Design the right front suspension arm of a 3 kg model buggy. It trails from a pivot and carries the steered wheel.

Measure x outward from the car's centreline, y forward and z upward from the wheel axis.

- Pivot: a 5 mm steel pin across the car at y = 38, z = 6, with a 7.5 x 1.2 mm head outboard. The chassis boss ends at x = 38.7; behind it the chassis stands at x = 40 up to z = 10, and at 42.2 above z = 13. The arm swings up 22°.
- Knuckle: 11.6 mm round, from z = −6.2 to 6.2, pressed on an upright 3 mm kingpin, 20 mm long, at x = 92, y = 0. The pin turns with it in the arm.
- Strut: an eye 8 mm wide and 9 mm round on a 3 mm pin at x = 53, y = 9.5, z = −6.5. The pin has a 7 x 2 mm head inboard and, 17.4 mm from it, an E-clip 6 mm across. Above the pin, a 13.4 mm cup begins at 4.8 mm and a 15 mm spring seat at 12.9 mm.
- At full lock the tyre's inner side comes in to x = 61 between y = 32 and 41, and the rim's edge to x = 63 between y = 25 and 29.
- Load: 30 N upward at the tyre, x = 108.5.

One is needed; pivot and strut pins must come out by hand.

The wheel's load acts well outboard of the strut, so the arm twists as well as lifts. About the middle of the pivot, 30 N at the tyre less the strut's share leaves some 1,630 N mm. I make the pivot eye 21 mm long, from x = 39 to 60, which turns that into about 80 N at each end.

The eye stops at 60 because the tyre comes in to 61. The pin's head is sunk into it for the same reason, and the leading edge is cut back in a notch behind the eye.

At the outer end a fork with 3.5 mm leaves takes the knuckle with 0.3 mm of play above and below. A well in the middle lets the spring seat down, with a slot for the strut's eye.

PA12 powder printing forms these pockets without tooling. Bores are reamed: 5.2 and 3.2 mm where steel turns, 3.05 mm where the strut pin is pushed in.

CAD program (build123d, mm):

```python
"""Right arm, drawn as the left one (outward is +x) and mirrored to -x at the end.

Forward is -y, and z counts from the ground, 55 mm below the wheel axis.
"""

import math
from collections import namedtuple
from build123d import *

CUT, COMMON = Mode.SUBTRACT, Mode.INTERSECT
RISING, HANGING = (Align.CENTER, Align.CENTER, Align.MIN), (Align.CENTER, Align.CENTER, Align.MAX)
SKIN = 2
PLAY = 0.3  # between printed faces that move
LEAD_IN = 0.4
PIN_PLAY = 0.2  # of a steel pin that turns in nylon
SLIP = 0.05  # of a steel pin that is pushed in by hand


def facing(point, way, across=None):
    """A place whose z axis points along way."""
    return Location(Plane(origin=point, x_dir=across, z_dir=way))


ARM_PIVOT, ARM_EYE_X, ARM_Z = (-38, 61), (39, 60), (45, 65)
Pin = namedtuple("Pin", "d head grip groove clip clip_t")  # grip runs from the head to an E-clip, DIN 6799
PIVOT_PIN = Pin(5, (7.5, 1.2), 38.2, 4, 9, 0.7)
STRUT_PIN = Pin(3, (7, 2), 17.4, 2.3, 6, 0.6)
PIN_FLOAT = 0.1
PIVOT_HEAD_X = ARM_EYE_X[1] - PIVOT_PIN.head[1] - PIN_FLOAT  # sunk into the arm, out of the tyre's way at full lock
KINGPIN_X = 92
KINGPIN_D = 3
KNUCKLE_Z = (48.8, 61.2)
FRONT_STRUT_X = 53
FRONT_STRUT_FOOT = (-9.5, 48.5)
STRUT_EYE_W = 8
ARM_INNER_X = 43.5


def block(xs, ys, zs, mode=Mode.ADD):
    with Locations((min(xs), min(ys), min(zs))):
        Box(*(abs(b - a) for a, b in (xs, ys, zs)), align=Align.MIN, mode=mode)


def rod(start, end, d, mode=Mode.ADD):
    with Locations(facing(start, Vector(end) - Vector(start))):
        Cylinder(d / 2, math.dist(start, end), align=RISING, mode=mode)


def barrel(centre, xs, d, mode=Mode.ADD):
    """A cylinder across the car, at centre (y, z)."""
    rod((xs[0], *centre), (xs[1], *centre), d, mode)


def seat(mouth, end, d):
    """A bore with a lead-in at its mouth."""
    with Locations(facing(mouth, Vector(mouth) - Vector(end))):
        CounterSinkHole(d / 2, d / 2 + LEAD_IN, math.dist(mouth, end), 90)


def holes(places, d, depth):
    with Locations(*places):
        Cylinder(d / 2, depth, align=HANGING, mode=CUT)


def slab(plane, outline, span, mode=Mode.ADD, radius=0):
    """A polygon on Plane.XY, YZ or XZ, extruded over a span of the third coordinate."""
    with BuildSketch(plane.offset(span[0] * sum(plane.z_dir))) as sketch:
        Polygon(*outline, align=None)
        if radius:
            fillet(sketch.vertices(), radius)
    extrude(sketch.sketch, span[1] - span[0], dir=[abs(v) for v in plane.z_dir], mode=mode)


def make_left_arm():
    (y, z), notch, elbow = FRONT_STRUT_FOOT, (58.5, -25.5), (77, -16.5)  # the rim swings into the notch at full lock
    with BuildPart() as arm:
        with BuildSketch(Plane.XY.offset(ARM_Z[0])):
            Polygon((ARM_INNER_X, ARM_PIVOT[0]), (notch[0], ARM_PIVOT[0]), notch, elbow, (KINGPIN_X + 2, -5), (KINGPIN_X, 5), (ARM_INNER_X, 5), align=None)
            with Locations((KINGPIN_X, 0)):
                Circle(5.6)
        extrude(amount=ARM_Z[1] - ARM_Z[0])
        slab(Plane.YZ, [(ARM_PIVOT[0], 57), (-16, ARM_Z[0]), (7, ARM_Z[0]), (7, ARM_Z[1]), (-26, ARM_Z[1]), (-28, 63), (ARM_PIVOT[0], 63)], (40, 100), COMMON)
        barrel(ARM_PIVOT, ARM_EYE_X, 10)
        barrel(ARM_PIVOT, (ARM_EYE_X[0], ARM_EYE_X[0] + 1.6), 14)
        with BuildPart() as collar:
            barrel(ARM_PIVOT, (ARM_EYE_X[1] - 7, ARM_EYE_X[1]), 12)
            chamfer(collar.edges().group_by(Axis.X)[-1], 0.8)
        rod((KINGPIN_X, 0, ARM_Z[1]), (KINGPIN_X, 0, ARM_Z[1] + 0.6), 8)
        slab(Plane.XY, [notch, elbow, (elbow[0], elbow[1] + SKIN), (notch[0], notch[1] + SKIN)], (ARM_Z[1], ARM_Z[1] + 0.6))  # rib along the leading edge
        for x in (ARM_INNER_X + 1.5, ARM_INNER_X + 8.2):  # pockets behind the eye
            block((x, x + 5.2), (-31.5, -27.5), (60.5, ARM_Z[1]), CUT)
        block((77.5, 100), (-20, 8), (KNUCKLE_Z[0] - PLAY, KNUCKLE_Z[1] + PLAY), CUT)  # fork for the knuckle
        block((FRONT_STRUT_X - 7.8, FRONT_STRUT_X + 7.8), (y - 9, y + 11.5), (z, ARM_Z[1]), CUT)  # well for the spring seat
        block((FRONT_STRUT_X - 7.8, FRONT_STRUT_X + 7.8), (y, y + 15), (z + 5, ARM_Z[1]), CUT)
        barrel(FRONT_STRUT_FOOT, (ARM_INNER_X, FRONT_STRUT_X + 8), 6.6)
        block((FRONT_STRUT_X - STRUT_EYE_W / 2 - PLAY, FRONT_STRUT_X + STRUT_EYE_W / 2 + PLAY), (y - 6.5, y + 8), (ARM_Z[0], z + 4), CUT)
        slab(Plane.XY, [(64, -19), (75, -13), (75, 2), (64, 2)], (ARM_Z[0], ARM_Z[1] - 4), CUT, 1.5)
        holes([Pos(66, -16, ARM_Z[1])], 5, 1.5)
        barrel(ARM_PIVOT, (PIVOT_HEAD_X - PIN_FLOAT, ARM_EYE_X[1]), PIVOT_PIN.head[0] + 0.5, CUT)
        seat((PIVOT_HEAD_X - PIN_FLOAT, *ARM_PIVOT), (ARM_EYE_X[0], *ARM_PIVOT), PIVOT_PIN.d + PIN_PLAY)
        clip_x = ARM_INNER_X + STRUT_PIN.grip - 2 * PIN_FLOAT
        block((clip_x, 65), (y - 4, y + 4), (ARM_Z[0], z + 4), CUT)  # room for the strut pin's clip
        seat((ARM_INNER_X, y, z), (clip_x, y, z), STRUT_PIN.d + SLIP)
        seat((KINGPIN_X, 0, ARM_Z[1] + 0.6), (KINGPIN_X, 0, ARM_Z[0]), KINGPIN_D + PIN_PLAY)
    return arm.part


result = mirror(make_left_arm(), Plane.YZ)
```
